- Job: earths the front corner of a drive tray on the bay's side wall, at two points.
- Datum: the side rail's inner face (x outward), the front wall's rear face (y, negative to the rear), mid-height (z). Rail and wall are 0.8 thick.
- Fixing: two 1.6 mm pegs on the rail's inner face at y −8.5 and −5.3, z 0, to be staked over. Two 0.8 mm bumps, 0.3 high, stand at y −8.7, z ±3.
- Openings: 3 high at z ±3.7, from y −7 forward through the corner, reaching x −1.3 in the wall.
- Bay wall at x 1.6. The tray slides in rear end first, 500 times.
- A drive's side may come to x −0.5. Its front end is at about y −4, and the space from there to the wall is free as far in as x −2.1, where the heads of the bezel's posts begin, 1.6 high on the wall at z ±4.3.
- Needed: 400,000 a year, two on each tray.

Both contacts come from one stamping, 0.15 mm hard 301 stainless strip, so a single staked root serves two fingers. The root lies flat inside the rail, where strip and staked heads together take about 0.3 mm of the 0.5 available.

Each finger is 2.5 mm wide in its 3 mm opening. It rises at 27° from the rear, the end that enters the bay first, to a rounded crest 2.0 mm out. The bay wall at 1.6 presses it back by 0.4 mm. From the crest it turns inward and ends 0.6 mm inside the rail's face, so no free edge can catch when the tray is pulled out.

A tongue between the fingers carries the second peg hole. The holes are 1.7 mm over the pegs and 1.0 mm over the bumps. A progressive die makes it, with the bends across the grain.

The model, in CadQuery:

```python
"""Corner clip. Two fingers that bow out through the frame's corner and earth it on the bay."""

import math

import cadquery as cq

NOTCH_Z = 3.7
CORNER_R = 0.4
PEG_HOLE = 1.7
CLIP_PEGS, LOCATORS = [(-8.5, 0), (-5.3, 0)], [(-8.7, -3), (-8.7, 3)]
CLIP_T, CLIP_R, CLIP_FINGER_W, CLIP_FORK_Y = 0.15, 0.6, 2.5, -7.4
CLIP_PATH = [(-CLIP_T / 2, -10.2), (-CLIP_T / 2, -6.8), (2, -2.8), (1.5, -1.1), (-0.6, -0.3)]
CLIP_Z, TONGUE_W, TONGUE_END, LOCATOR_D = NOTCH_Z + CLIP_FINGER_W / 2, 3.4, -3.7, 1


def beside(point, heading, distance):
    """The point a distance to the left of another, seen along a heading."""
    return point[0] - distance * math.sin(heading), point[1] + distance * math.cos(heading)


def bent(path, thickness, radius):
    """The section of a bent strip, from its middle line and inside radius."""
    half = thickness / 2
    headings = [math.atan2(b[1] - a[1], b[0] - a[0]) for a, b in zip(path, path[1:])]

    # Each bend has a centre, a radius (negative to the right) and three headings
    bends = []
    for (x, y), h0, h1 in zip(path[1:], headings, headings[1:]):
        r = math.copysign(radius + half, h1 - h0)
        reach = r * math.tan((h1 - h0) / 2)
        start = (x - reach * math.cos(h0), y - reach * math.sin(h0))
        bends.append((beside(start, h0, r), r, (h0, (h0 + h1) / 2, h1)))

    # Up the left side, across the end and back down the right side
    section = cq.Workplane("XY").moveTo(*beside(path[0], headings[0], half))
    for centre, r, turn in bends:
        start, middle, end = [beside(centre, h, half - r) for h in turn]
        section = section.lineTo(*start).threePointArc(middle, end)
    section = section.lineTo(*beside(path[-1], headings[-1], half))
    section = section.lineTo(*beside(path[-1], headings[-1], -half))
    for centre, r, turn in reversed(bends):
        start, middle, end = [beside(centre, h, -half - r) for h in reversed(turn)]
        section = section.lineTo(*start).threePointArc(middle, end)
    return section.lineTo(*beside(path[0], headings[0], -half)).close()


def rounds(spots, diameter):
    """Round pegs through the clip's plate."""
    return cq.Workplane("YZ").pushPoints(spots).circle(diameter / 2).extrude(-CLIP_T)


root = CLIP_PATH[0][1]
finger = bent(CLIP_PATH, CLIP_T, CLIP_R).extrude(CLIP_FINGER_W / 2, both=True)
fork = (
    cq.Workplane("YZ")
    .center((root + CLIP_FORK_Y) / 2, 0)
    .rect(CLIP_FORK_Y - root, 2 * CLIP_Z)
    .extrude(-CLIP_T)
)
tongue = (
    cq.Workplane("YZ")
    .center((root + TONGUE_END) / 2, 0)
    .rect(TONGUE_END - root, TONGUE_W)
    .extrude(-CLIP_T)
    .edges("|X")
    .fillet(CORNER_R)
)

result = (
    fork.union(tongue)
    .union(finger.translate((0, 0, NOTCH_Z)))
    .union(finger.translate((0, 0, -NOTCH_Z)))
    .cut(rounds(CLIP_PEGS, PEG_HOLE))
    .cut(rounds(LOCATORS, LOCATOR_D))
)
```
